This bracket stands across the drive frame of a prosthetic forearm. It carries the motor on one face and, on the other, the spring-loaded bearing of a friction disc. Datum: the motor's axis at the disc-side face.
- Frame plates at 24 mm on either side; their top edge is 6.9 mm above the axis. Each offers M3 screws 11.1 mm below and 0.9 mm above it, and a 3 mm dowel 5.1 mm below, all 4.5 mm behind the datum face.
- Motor: 30 mm across, face 9 mm behind the datum, four M3 threads at radius 8, 4 mm shaft.
- Bearing 26 × 5 mm, its front 0.1 mm below the datum face. Behind it: a disc spring 0.85 mm high at 390 N, on a 0.2 mm shim 25.8 mm across.
- The bearing must follow the disc by 0.25 mm but not fall out.
- A spring drum lies from 17 mm below the axis.
- A cable tube 7 mm across runs from plate to plate, its middle 7.4 mm behind the datum face and 19.6 mm below the axis.
- Yearly need: 150.

Motor and disc must share one axis, so one block of 6061-T6, 9 mm thick, locates both. Its forces are small: 390 N of thrust. The pocket's floor carries it alone, since the motor hangs on that floor and can't back it. As a ring plate held at its rim, the floor bears about 20 MPa; three times that round the screw holes is still far below the 276 MPa at which 6061-T6 yields. The strength of 7075 isn't needed.

The pocket is 26.02 mm across, which lets the bearing slide. Its depth is the stack: 0.1 + 5 + 0.85 + 0.2 = 6.15 mm. That leaves a floor of 2.85 mm with a 7 mm hole for the shaft. The motor's screws go in through this floor and are countersunk, so the shim lies flat over them.

Two M3 threads at radius 15.6 take washers that reach over the bearing's edge; shims under the washers set its 0.25 mm of travel. The sides end 6 mm above the axis, below the plates' edge, while the middle rises to 15 mm round the pocket. The lower edge, 15 mm down, clears the spring drum, and the cable tube by 1.1 mm. Side holes are made in a jig, and a dowel on each side sets the position.

The part in OpenSCAD (millimetres):

```openscad
/* Motor mount. Ties the plates. The disc's bearing slides in its pocket on a disc spring that is pressed to the flat of its curve, 375 to 400 N. A friction wheel runs on the disc and lifts the forearm
through gears: the elbow's peak of 24 N m asks a traction coefficient of 0.073 between wheel and disc. Under the spring's load the wheel's shaft, bearings and plays give way by 0.13. The keepers, two washers,
stand on shims that are picked to let the bearing follow 0.25, so they touch it only while the wheel lies in a dimple in the disc's middle, where it drives nothing. */

$fn = 96;
eps = 0.01;

PITCH = 0.5;  // M3
PRESS = 0.02;
PLATE_IN = 24;
FRAME_PIN = 3;
PINION = 12;
STAGES = [[0.5, 44, 78], [0.6, 42, -8], [0.8, 42, 65]];  // module, teeth of the wheel, direction from wheel to pinion
CAM_AT = [62, -22.4];
MOUNT_THICK = 9;
MOTOR_CIRCLE = 8;
MOUNT_SCREWS = [-2.5, 9.5];
DISC_SPRING = [25, 12.2, 0.55, 0.85];
DISC_SHIM = 0.2;
DISC_SUNK = 0.1;
KEEPERS = [15.6, [40, 220]];
BEARING_6803 = [17, 26, 5];  // bore, outside, width

// A step in the side plane, turned from +x toward +z.
function polar(length, degrees) = length * [cos(degrees), sin(degrees)];

CENTRES = [for (stage = STAGES) stage[0] * (PINION + stage[1]) / 2];
SECOND_AXIS = CAM_AT + polar(CENTRES[2], STAGES[2][2]);
FIRST_AXIS = SECOND_AXIS + polar(CENTRES[1], STAGES[1][2]);
TRACTION_AXIS = FIRST_AXIS + polar(CENTRES[0], STAGES[0][2]);
DISC_Z = TRACTION_AXIS[1];
FRAME_PIN_Z = (MOUNT_SCREWS[0] + MOUNT_SCREWS[1]) / 2;
THRUST_DEPTH = DISC_SUNK + BEARING_6803[2] + DISC_SPRING[3] + DISC_SHIM;

// A drilled hole from z = 0 upward, open below.
module hole(d, depth) {
    translate([0, 0, -eps])
        cylinder(d = d, h = depth + eps);
}

// Threads are plain, at their major diameter.
module tapped(size, depth) {
    hole(size - PITCH, depth + 2.5 * PITCH);
    hole(size, depth);
}

module countersink(d) {
    translate([0, 0, -1])
        cylinder(r1 = d / 2 + 1, r2 = 0, h = d / 2 + 1);
}

// Places a cutter on the back, pointing along +x.
module from_back(x, y, z) {
    translate([x, y, z])
        rotate([0, 90, 0])
            children();
}

// Places a cutter on both ends, pointing inward.
module from_ends(z) {
    for (s = [-1, 1])
        translate([MOUNT_THICK / 2, s * PLATE_IN, z])
            rotate([s * 90, 0, 0])
                children();
}

module mount() {
    difference() {
        rotate([90, 0, 90])
            linear_extrude(MOUNT_THICK)
                polygon([[-PLATE_IN, -15], [PLATE_IN, -15], [PLATE_IN, 6], [12, 15], [-12, 15], [-PLATE_IN, 6]]);

        // bearing pocket and shaft
        from_back(0, 0, 0) {
            hole(BEARING_6803[1] + 0.02, THRUST_DEPTH);
            hole(7, MOUNT_THICK + 1);
        }

        // motor screws
        for (a = [45, 135, 225, 315])
            from_back(THRUST_DEPTH, MOTOR_CIRCLE * cos(a), MOTOR_CIRCLE * sin(a)) {
                hole(3.4, 4);
                countersink(6.8);
            }

        // frame screws and pins
        for (z = MOUNT_SCREWS)
            from_ends(z - DISC_Z)
                tapped(3, 7);
        from_ends(FRAME_PIN_Z - DISC_Z)
            hole(FRAME_PIN - PRESS, 7);

        // keeper screws
        for (a = KEEPERS[1])
            from_back(0, KEEPERS[0] * cos(a), KEEPERS[0] * sin(a))
                tapped(3, 6);
    }
}

mount();
```
